A small desk voice companion has a cover glass, 34 x 40.6 mm with 7 mm corners, that must be fixed to its case and kept dust-tight. The glass is 1.1 mm thick, and its front must end 0.5 mm proud of a rim whose ledge lies 1.1 mm down. The rim leaves 0.1 mm of room all round the glass. Measured from the glass's centre, the ledge surrounds an opening of 32 x 34.2 mm with 0.5 mm corners, which a cable slot 18.8 mm wide extends to 19 mm below the datum. In that opening hangs a touch film of 31.5 x 33.7 mm, level with the ledge, and the lit picture behind it is 27.7 mm square, centred 1 mm above the datum. A thumb presses the glass with 50 N. We need 45,000 a year, for indoor use.

The heights fix the thickness: 1.1 mm of depth plus 0.5 mm proud, less 1.1 mm of glass, leaves 0.5 mm. Double-sided foam tape fills that and follows small errors in the ledge. It is die-cut on its liner, as one closed frame, so dust finds no joint.

The outline equals that of the glass, once this too has corners of 6 mm, so the two can be lined up by their edges. The window is 28 mm square and sits 1 mm high, which leaves 0.15 mm round the picture. That also gives the frame at least 1.75 mm of grip on the touch film. At the sides 1 mm of tape lands on the ledge, and more above and below. At the opening's corners it is 0.45 mm, the weak spot of the seal. The 0.1 mm of room round the glass and some 0.2 mm of error in die-cutting leave 0.15 mm of that at worst.

This is why the tape has corners of 6 mm. With 7 mm, only 0.09 mm would land there, which room and error can use up, and dust could get in. We ask the designer of the glass for the same 6 mm, and the designer of the case for a recess with corners of 6.1 mm instead of 7.1 mm. That thins the rim at its corners from 1.2 to 0.8 mm, which can still be moulded at a height of 1.1 mm. The three must change together, as this tape would foul the corners of the 7.1 mm recess by 0.3 mm.

CAD program (CadQuery, mm):

```python
"""Lens tape. A black frame of double-sided foam tape: it holds the lens on its ledge and keeps dust out"""

import cadquery as cq

LENS_W = 34
LENS_H = 40.6
LENS_R = 6  # lands 0.45 on the ledge at the opening's corners; glass and recess must change with it
LIT_Z = 1
WINDOW = 28
TAPE_T = 0.5

window = (
    cq.Workplane("XY")
    .center(0, LIT_Z)
    .rect(WINDOW, WINDOW)
    .extrude(TAPE_T)
    .edges("|Z")
    .fillet(0.5)
)

tape = (
    cq.Workplane("XY")
    .rect(LENS_W, LENS_H)
    .extrude(TAPE_T)
    .edges("|Z")
    .fillet(LENS_R)
    .cut(window)
)

result = tape
```
